The elbow motor of our welding robot sticks out of its housing and needs a lid against spatter, dust and splashes (IP54). Take the housing's machined face as zero, and the motor's axis as centre.

The face is round, 171 mm outside and 142 inside where the gasket lies. The gasket is 1 mm rubber, squeezed to 0.85. Four M5 threads lie on a 155 mm circle. The motor is 80 mm square and ends 95 mm above the face. Its cable plug reaches 51 mm from the axis.

The housing's barrel is 174 mm across at its widest, and the lid must not stand out beyond it, or cables will catch. It carries no load but knocks and the arm's own motion. A fitter must be able to take it off with one hex key from the end. Quantity: 400 a year.

Spatter would burn a plastic lid, and 400 a year pays for a sand pattern but not for a die. So it is a cup in A356 with 4.5 mm walls and 1.5 degrees of draft. Only the rim is faced, for the gasket.

The cup is 171 mm across and 106 mm high. Inside it is 101.5 mm deep, which with the gasket leaves 7 mm over the motor.

The screws lie inside the outline, so each gets a channel in the cup's side, open outward and toward the end. It runs down to a lug 10 mm thick with a 5.5 mm hole. The key comes straight in, and the screw stays short, M5 x 20. The channels widen upward, so the pattern draws. Inside they reach in to about 64 mm from the axis, clear of the plug at 51. The far edge is rounded by 22 mm, so that cables slide off.

The part in build123d (millimetres):

```python
"""Elbow cover. z = 0 is its faced rim, which the gasket holds 0.85 above the housing's face; z rises along the motor's axis to the closed end."""

import math
from functools import cache
from typing import NamedTuple
from build123d import *

DROP = 165  # J3 below the forearm's axis
STOCK = 3  # height that the rim's facing cut clears; the casting leaves 2 there
DRAFT = 1.5
ELBOW_R = 86
ELBOW_Y = dict(cover=55, motor=22, case=-84, carrier=-126, web=-150)
GASKET = 0.85  # 1 mm rubber, squeezed
WAYS = {"+X": (1, 0, 0), "-X": (-1, 0, 0), "+Y": (0, 1, 0), "-Y": (0, -1, 0), "+Z": (0, 0, 1), "-Z": (0, 0, -1)}


def point(axis, level, u=0, v=0):
    """At that level along the axis; u and v are the other two coordinates, in the order x, y, z."""
    xyz = [u, v]
    xyz.insert("XYZ".index(axis[-1]), level)
    return Vector(*xyz)


def face(way, level, at=(0, 0)):
    return Plane(point(way, level, *at), x_dir=WAYS["+Y" if way[1] == "X" else "+X"], z_dir=WAYS[way])


def spots(way, level, points):
    return [face(way, level, p) for p in points]


def polar(r, angle, at=(0, 0)):
    return at[0] + r * math.cos(math.radians(angle)), at[1] + r * math.sin(math.radians(angle))


def ring(count, d, start=0, at=(0, 0)):
    return [polar(d / 2, start + 360 * k / count, at) for k in range(count)]


def corners(w, h, at=(0, 0), r=None):
    return [(at[0] + a * w / 2, at[1] + b * h / 2, *([r] if r else [])) for a, b in ((-1, -1), (1, -1), (1, 1), (-1, 1))]


def outline(points, place, inset=0.0):
    """A closed wire through (u, v) or (u, v, corner radius), moved inward by inset; place(u, v) gives the point in space."""
    flat = [Vector(p[0], p[1]) for p in points]
    hand = math.copysign(1, sum(a.cross(b).Z for a, b in zip(flat, flat[1:] + flat[:1])))
    turns = []
    for k, p in enumerate(points):
        come, go = (flat[k] - flat[k - 1]).normalized(), (flat[(k + 1) % len(flat)] - flat[k]).normalized()
        bend = math.atan2(come.cross(go).Z, come.dot(go))
        left = Vector(-(come + go).Y, (come + go).X).normalized()
        corner = flat[k] + left * (hand * inset / math.cos(bend / 2))
        r = max(p[2] - inset * hand * math.copysign(1, bend), 0.5) if len(p) > 2 and p[2] else 0
        back = r * math.tan(abs(bend) / 2)
        crown = corner + left * math.copysign(r / math.cos(bend / 2) - r, bend)
        turns.append([place(q.X, q.Y) for q in (corner - come * back, crown, corner + go * back)])
    edges = []
    for (a, b, c), (d, _, _) in zip(turns, turns[1:] + turns[:1]):
        edges += [Edge.make_three_point_arc(a, b, c)] if (a - c).length > 1e-6 else []
        edges += [Edge.make_line(c, d)] if (c - d).length > 1e-6 else []
    return Wire(edges)


def sketch(axis, level, points, inset=0.0):
    return Face(outline(points, lambda u, v: point(axis, level, u, v), inset))


def prism(axis, points, a, b):
    return Solid.extrude(sketch(axis, a, points), point(axis, b - a))


def spun(axis, profile, at=(0, 0)):
    """The profile (radius, place along the axis, corner radius) revolved about the axis."""
    half = outline(profile, lambda r, s: point(axis, s, *polar(r, 233, at)))
    return Solid.revolve(Face(half), 360, Axis(point(axis, 0, *at), WAYS["+" + axis]))


def boss(axis, d, a, b, at=(0, 0), edge=0, draft=2):
    """A round boss from a to b, with draft."""
    return spun(axis, [(0, a), (d / 2, a), (d / 2 - abs(b - a) * math.tan(math.radians(draft)), b, edge), (0, b)], at)


def cut(*tools):
    add(list(tools), mode=Mode.SUBTRACT)


PITCH = {3: 0.5, 4: 0.7, 5: 0.8, 6: 1.0, 8: 1.25, 10: 1.5, 12: 1.75, 16: 2.0, 20: 2.5}
CLEARANCE = {3: 3.4, 4: 4.5, 5: 5.5, 6: 6.6, 8: 9, 10: 11, 12: 13.5, 16: 18}
COUNTERBORE = {3: 6.5, 4: 8, 5: 10, 6: 11, 8: 15, 10: 18, 12: 20}
LEAD_IN, DRILL_POINT = 0.6, 0.182  # the cone of a 140 degree drill, in diameters


def peg(place, d, a, b):
    return Solid.make_cylinder(d / 2, b - a, place.offset(a))


class Seat(NamedTuple):
    """A milled face or bore: all that stands up to `rise` above `place`, in a circle or in (length, width, corner radius)."""
    name: str
    place: Plane
    size: float | tuple
    rise: float
    cored: float | tuple = 0  # the casting is open inside this
    fit: bool = False  # H7, with a lead-in at the mouth

    def tools(self):
        if isinstance(self.size, tuple):
            return [self.place * prism("Z", corners(*self.size[:2], r=self.size[2]), 0, self.rise)]
        r, lead = self.size / 2, [(self.size / 2, self.rise - LEAD_IN)] * self.fit
        return [self.place * spun("Z", [(0, 0), (r, 0), *lead, (r + LEAD_IN * self.fit, self.rise), (0, self.rise)])]


class Holes(NamedTuple):
    """Drilled holes, down from their places. thread: tapped so deep, d being the thread's size. sink: counterbore (diameter, depth)."""
    name: str
    places: list
    d: float
    depth: float
    thread: float = 0
    sink: tuple = ()
    ream: bool = False
    above: float = 0  # metal may stand so far above the places
    blind: bool = False
    point: float = DRILL_POINT

    @property
    def drill(self):
        return round(self.d - PITCH[self.d], 2) if self.thread else self.d

    def tools(self):
        steps = [(self.sink[0], -self.sink[1])] if self.sink else []
        steps += [(self.d, -min(self.thread, self.depth))] if self.thread else []
        steps += [(self.drill, -self.depth)] if self.thread < self.depth else []
        tops = [self.above, *(z for _, z in steps)]
        tool = spun("Z", [(0, self.above), *((d / 2, s) for (d, z), top in zip(steps, tops) for s in (top, z)), (0, -self.depth - self.point * self.drill)])
        return [tool.moved(p.location) for p in self.places]


class Screws(NamedTuple):
    """A screwed joint. places lie on the face that is tapped and look toward the heads; grip is what the screws clamp."""
    places: list
    size: float
    length: float
    grip: float
    kind: str = "ISO4762"
    washer: tuple = (0, 0)  # diameter and thickness of what lies under each head

    @property
    def engaged(self):
        return self.length - self.grip - self.washer[1]

    @property
    def standard(self):
        return f"{self.kind} {'' if self.kind == 'TAPPING' else 'M'}{self.size:g}x{self.length:g}"

    def seen_from(self, place):
        """The same joint in the coordinates of a piece that stands at that place."""
        return self._replace(places=[Plane(place.location.inverse() * p.location) for p in self.places])

    def tapped(self, name, through=0):
        thread = math.ceil(self.engaged + 1.5 * PITCH[self.size] + 0.3)
        if through:
            return Holes(name, self.places, self.size, through, through)
        return Holes(name, self.places, self.size, thread + math.ceil(1.5 * PITCH[self.size] + 0.4), thread)

    def clear(self, name="", sunk=0, above=0):
        """Clearance holes from the heads' side, with counterbores `sunk` deep."""
        return Holes(name, [p.offset(self.grip + sunk) for p in self.places], CLEARANCE[self.size], self.grip + sunk,
                     sink=(max(COUNTERBORE[self.size], self.washer[0] + 1), sunk) if sunk else (), above=above)

    def clear_from_behind(self, name, start=0):
        return Holes(name, [Plane(p.offset(start).origin, p.x_dir, -p.z_dir) for p in self.places], CLEARANCE[self.size], self.grip - start)

    def pegs(self, d=None, a=0, b=None):
        """Plain through holes in sheet or in a bought part."""
        return [peg(p, d or CLEARANCE[self.size], a - 0.01, (self.grip if b is None else b) + 0.01) for p in self.places]

    def sockets(self):
        """Tapped holes in a bought part."""
        return [peg(p, self.size, -self.engaged - 3, 0) for p in self.places]

    def threads(self):
        return [{"male": False, "d": self.size, "pitch": PITCH[self.size], "from": tuple(p.origin), "to": tuple(p.offset(-self.engaged - 3).origin)} for p in self.places]


def machine(cuts):
    for kind in (Seat, Holes):
        if tools := [tool for feature in cuts if isinstance(feature, kind) for tool in feature.tools()]:
            cut(*tools)


class Casting(NamedTuple):
    """The pattern's body, and the cores with their prints."""
    body: Part
    cores: tuple = ()


J3 = (0, -DROP)
ELBOW_COVER_SCREWS = Screws(spots("+Y", ELBOW_Y["cover"], ring(4, 155, 45, J3)), 5, 20, 10 + GASKET)


def motor_cover_casting(r, length, holes):
    """A cup with a channel down to each screw's lug."""
    wall, lug = 4.5, 10
    with BuildPart() as body:
        add(boss("Z", 2 * r, -2, length, edge=22, draft=DRAFT))
        cut(*(spun("Z", [(0, lug), (6, lug), (9.6, length + 1), (0, length + 1)], p) for p in holes))
        cut(*(Rot(0, 0, math.degrees(math.atan2(v, u))) * prism("X", [(-5.5, lug), (5.5, lug), (9, length + 1), (-9, length + 1)], math.hypot(u, v), r + 5) for u, v in holes))
    with BuildPart() as core:
        add(boss("Z", 2 * (r - wall), -2, length - wall, edge=22 - wall, draft=DRAFT))
        cut(*(spun("Z", [(0, -4), (10, -4), (14, length), (0, length)], p) for p in holes))
        add(boss("Z", 2 * r - 50, -2, -26, draft=5))
    return Casting(body.part, (core.part,))


ELBOW_COVER_AT = face("+Y", ELBOW_Y["cover"], J3)
ELBOW_COVER_CUTS = [Seat("rim", face("-Z", 0), 2 * ELBOW_R + 8, STOCK, cored=130), ELBOW_COVER_SCREWS.seen_from(ELBOW_COVER_AT).clear_from_behind("screws")]


@cache
def elbow_cover_casting():
    return motor_cover_casting(ELBOW_R - 0.5, 106, [(p.origin.X, p.origin.Y) for p in ELBOW_COVER_CUTS[1].places])


casting = elbow_cover_casting()
cuts = ELBOW_COVER_CUTS

with BuildPart() as piece:
    add(casting.body)
    for core in casting.cores:
        cut(core)
    machine(cuts)

result = piece.part
```
